We need a support that holds a vehicle's plastic cover above its steel frame. Four carry one cover, so eight a year.

Take the top face of the frame rail as zero. The rail is 30 mm square steel tube with a 3 mm wall. The cover is ABS, 3 mm thick, with its underside at 103 mm and its top at 106 mm. It has a 12 mm hole over each support. An M6 x 12 button screw with a washer of 18 mm outside and 1.6 mm thick holds it from above.

The cover weighs about 2 kg. Someone may lean on it with 200 N over one support, or knock it sideways with 50 N. It comes off for every battery change, and the plastic must not creep or crack under the screw. Spilt liquid can reach the joint.

The screw has to be tight while the ABS stays unsqueezed. So the post ends in a 10 mm pilot, 3 mm high, which passes through the cover's 12 mm hole and finishes level with its top. The washer then bears on steel and only overlaps the plastic. The 1 mm of play all round takes up welding and forming errors.

Below the pilot the post is 16 mm in diameter, which leaves a 2 mm ledge under the edge of the hole. A 50 N knock at the top gives 50 x 106 / 402 mm³ = 13 MPa, so mild steel is ample, and it welds to the rail.

It is turned from bright bar: faced to 106 mm, stepped, and tapped M6 to 14 mm. The screw reaches 10.4 mm in, so it never bottoms. Powder coat protects it with the frame.

The part in build123d (millimetres):

```python
"""Shroud post. Its pilot goes through the shroud, so that the screw bears on steel."""

from build123d import *

DOWN = (Align.CENTER, Align.CENTER, Align.MAX)
PITCH = {2.5: 0.45, 3: 0.5, 4: 0.7, 5: 0.8, 6: 1, 8: 1.25, 12: 1.75}
TAP_DRILL = {2.5: 2.05, 3: 2.5, 4: 3.3, 5: 4.2, 6: 5, 8: 6.8}
TUBE = 30
FRAME_Z = 255
FRAME_TOP = FRAME_Z + TUBE / 2
SHROUD_POST_D = 16
SHROUD_PILOT = 10
POST_TAP = 14
SHROUD_WALL = 3
DECK_Z = 376


def rounded_outline(corners):
    """The face inside corners (x, y, radius)."""
    area = sum(a[0] * b[1] - a[1] * b[0] for a, b in zip(corners, [*corners[1:], corners[0]]))
    with BuildSketch() as outline:
        Polygon(*[c[:2] for c in (corners if area > 0 else corners[::-1])], align=None)
        for x, y, *radius in corners:
            if any(radius):
                fillet(outline.vertices().sort_by_distance((x, y, 0))[0], radius[0])
    return outline.sketch


def chamfered(profile):
    """Points (radius, z) of a turned profile whose corners are (diameter, z) or (diameter, z, chamfer)."""
    corners, points = [Vector(c[0] / 2, c[1]) for c in profile], []
    for k, (corner, given) in enumerate(zip(corners, profile)):
        neighbours = corners[k - 1], corners[(k + 1) % len(corners)]
        points += [corner + (n - corner).normalized() * given[2] for n in neighbours] if len(given) > 2 else [corner]
    return [(round(p.X, 4), round(p.Y, 4)) for p in points]


def turned_section(profile):
    return Plane.XZ * rounded_outline(chamfered(profile))


def tapped(d, depth):
    """Blind tapped holes at the current locations, drilled three pitches deeper."""
    Cylinder(d / 2, depth, align=DOWN, mode=Mode.SUBTRACT)
    Cylinder(TAP_DRILL[d] / 2, depth + 3 * PITCH[d], align=DOWN, mode=Mode.SUBTRACT)


SHROUD_POST_L = DECK_Z - FRAME_TOP
SHROUD_POST = [(0, 0), (SHROUD_POST_D, 0, 0.5), (SHROUD_POST_D, SHROUD_POST_L - SHROUD_WALL, 0.3), (SHROUD_PILOT, SHROUD_POST_L - SHROUD_WALL), (SHROUD_PILOT, SHROUD_POST_L, 0.3), (0, SHROUD_POST_L)]

with BuildPart() as post:
    revolve(turned_section(SHROUD_POST), Axis.Z)
    with Locations((0, 0, SHROUD_POST_L)):
        tapped(6, POST_TAP)

result = post.part
```
